The removable front of a wall-mounted breaker panel closes a steel box 510 mm wide and 445 high, and lets three breakers show through. From the bottom centre, the box has M6 threads at x ±127.5, heights 16 and 429, and at x ±242.5, heights 95 and 350. The breakers' noses form a block 333 x 45, centred at height 331, which stands out through the cover; its place varies slightly from box to box. A separate insulating sheet behind the cover closes the gap round them. That sheet is 375 x 146 with a 335 x 47 opening, and has 5.5 mm fixing holes at x 0 and ±177.5, 63 above and below the block's centre. A person may lean on the middle with 150 N. When fitted, the cover must be earthed through 0.1 ohm or less, yet lift off without a wire attached. Its face matches a black cabinet. Indoors, 500 a year.

Leaning sets the thickness. In 2 mm steel I estimate 110 MPa at the window's corners, still to be tested, against a yield of about 220. Stress rises with the inverse square of thickness, so 1.2 mm would reach 306 and stay bent. A flat 2 mm galvanised sheet needs no folding; it is laser-cut with 4 mm outer corners and powder-coated black.

The window is 344 x 57. That leaves 5.5 mm beside the noses and 6 above and below, and it stays outside the insulating sheet's opening, so the sheet alone sets the gap. The eight screw holes are 7.5, which gives M6 screws 0.75 of play all round to centre the cover.

Those screws also earth it: their seats are masked from the powder, and toothed washers bite the bare zinc. Six 4 mm holes take flush clinch studs for the insulating sheet, pressed in before coating with their threads masked.

CAD program (FreeCAD, mm):

```python
"""Cover."""

import FreeCAD as App
import Part
from FreeCAD import Vector

WIDTH = 510
HEIGHT = 445
COVER_T = 2
INSET = 16  # end screws from the top and bottom edges
RIVET_HS = (INSET, HEIGHT - INSET)
BARRIER_STUD = 4
COVER_R = 4
ROW_H = 331  # middle of the breaker row
WINDOW_W, WINDOW_H, WINDOW_R = 344, 57, 1
SCREW_PITCH, SCREW_X = 255, 242.5
SCREW_HOLE = 7.5
END_SCREWS = [(s * SCREW_PITCH / 2, h) for h in RIVET_HS for s in (-1, 1)]
SIDE_SCREWS = [(x, (HEIGHT + s * SCREW_PITCH) / 2) for x in (-SCREW_X, SCREW_X) for s in (-1, 1)]
COVER_SCREWS = END_SCREWS + SIDE_SCREWS
BARRIER_STUD_X, BARRIER_STUD_H = 177.5, 63
BARRIER_STUDS = [(i * BARRIER_STUD_X, ROW_H + s * BARRIER_STUD_H) for i in (-1, 0, 1) for s in (-1, 1)]


def rounded_plate(width, height, radius, y):
    """Plate centred on (0, y), with its upright edges rounded."""
    plate = Part.makeBox(width, height, COVER_T, Vector(-width / 2, y - height / 2, 0))
    upright = [e for e in plate.Edges if abs(e.tangentAt(e.FirstParameter).z) > 0.9]
    return plate.makeFillet(radius, upright)


window = rounded_plate(WINDOW_W, WINDOW_H, WINDOW_R, ROW_H)

holes = [Part.makeCylinder(SCREW_HOLE / 2, COVER_T, Vector(x, y, 0)) for x, y in COVER_SCREWS]
holes += [Part.makeCylinder(BARRIER_STUD / 2, COVER_T, Vector(x, y, 0)) for x, y in BARRIER_STUDS]

cover = rounded_plate(WIDTH, HEIGHT, COVER_R, HEIGHT / 2).cut([window] + holes)

result = cover
Part.show(result)
```
